A small planetary gearbox for a toy robot has two stages with the same teeth: an acetal sun of 10 and an acetal ring of 44, module 0.5, 25° pressure angle. In each stage three planets run on acetal pins, 3 mm thick and 3.1 long, 6.75 mm from the centre. We want one planet for all places. The slow stage puts out up to 0.15 N m; in the fast one the sun turns at up to 8,500 rpm. The gears are greased, and are dropped into the open ring one after another by hand. With twelve in each robot, that makes 240,000 a year.

Sun and ring leave (44 - 10) / 2 = 17 teeth for the planet. What remains open is the material, the width and how easily it drops into mesh.

Everything it touches is acetal, so it is nylon, which wears less on acetal than acetal on itself. It stays unfilled to spare its mates.

The slow stage sets the strength. Each pin takes 0.15 / (3 x 0.00675) = 7.4 N, so each mesh takes 3.7 N. On about 2.1 mm of full tooth that is 3.7 / (2.1 x 0.5 x 0.3) = 12 MPa at the root, well within nylon's reach.

The gear is 2.7 mm wide, which leaves 0.4 mm of end play on the pin, and its bore is 3.2 mm. Both ends of the teeth and both mouths of the bore have 0.3 mm lead-ins, so it finds pin and ring from either side.

The part in CadQuery (millimetres):

```python
"""Planet."""

from math import acos, cos, degrees, pi, radians, sin, tan
import cadquery as cq

PRESSURE_ANGLE = 25
RUN_PLAY = 0.2
MODULE = 0.5
PLANET_TEETH = 17
BACKLASH = 0.1
PLANET_W = 2.7
PLANET_PIN = 3
TOOTH_LEAD = 0.3  # chamfer on the ends of the teeth and at the bores


def polar(r, angle):
    return r * cos(radians(angle)), r * sin(radians(angle))


def turned(*profile):
    """A solid of revolution about z through the points (r, z)."""
    return cq.Workplane("XZ").polyline(profile).close().revolve(360, (0, 0, 0), (0, 1, 0))


def half_tooth(r, teeth, module, backlash):
    """Half the angle of an involute tooth at the radius r, in degrees."""
    pressure = radians(PRESSURE_ANGLE)
    pitch_r = module * teeth / 2
    roll = acos(min(pitch_r * cos(pressure) / r, 1))
    return degrees((pi * module - backlash) / 4 / pitch_r + tan(pressure) - pressure - tan(roll) + roll)


def toothed_outline(teeth, flank):
    """Teeth round z, the first on +x. flank: (radius, half angle) at the root, and at three points of the involute."""
    root_r, root_half = flank[0]
    outline = cq.Workplane("XY").moveTo(*polar(root_r, -root_half))
    for k in range(teeth):
        middle = 360 * k / teeth
        rise, fall = ([polar(r, middle + s * half) for r, half in flank] for s in (-1, 1))
        if k:
            outline = outline.lineTo(*rise[0])
        outline = (
            outline.lineTo(*rise[1])
            .threePointArc(rise[2], rise[3])
            .lineTo(*fall[3])
            .threePointArc(fall[2], fall[1])
            .lineTo(*fall[0])
        )
    return outline.close()


def involute_flank(teeth, module, backlash, root_r, tip_r):
    start = max(module * teeth / 2 * cos(radians(PRESSURE_ANGLE)), root_r + 0.25 * module)
    points = [(r, half_tooth(r, teeth, module, backlash)) for r in (start, (start + tip_r) / 2, tip_r)]
    return [(root_r, max(points[0][1], half_tooth(root_r, teeth, module, backlash))), *points]


def spur_outline(teeth, module=MODULE, backlash=BACKLASH):
    pitch_r = module * teeth / 2
    return toothed_outline(teeth, involute_flank(teeth, module, backlash, pitch_r - 1.2 * module, pitch_r + 0.95 * module))


def small_gear(teeth, width):
    """Stands on z = 0, the ends of its teeth chamfered to slide into mesh."""
    r = MODULE * teeth / 2
    return (
        spur_outline(teeth)
        .extrude(width)
        .cut(turned((r - 0.1, 0), (r + MODULE, 0), (r + MODULE, TOOTH_LEAD)))
        .cut(turned((r - 0.1, width), (r + MODULE, width), (r + MODULE, width - TOOTH_LEAD)))
    )


def led_bore(d, start, end):
    """A bore along z with a lead-in at each mouth."""
    r = d / 2
    return turned((0, start), (r + 0.2, start), (r, start + TOOTH_LEAD), (r, end - TOOTH_LEAD), (r + 0.2, end), (0, end))


planet = small_gear(PLANET_TEETH, PLANET_W).cut(led_bore(PLANET_PIN + RUN_PLAY, 0, PLANET_W))

result = planet
```
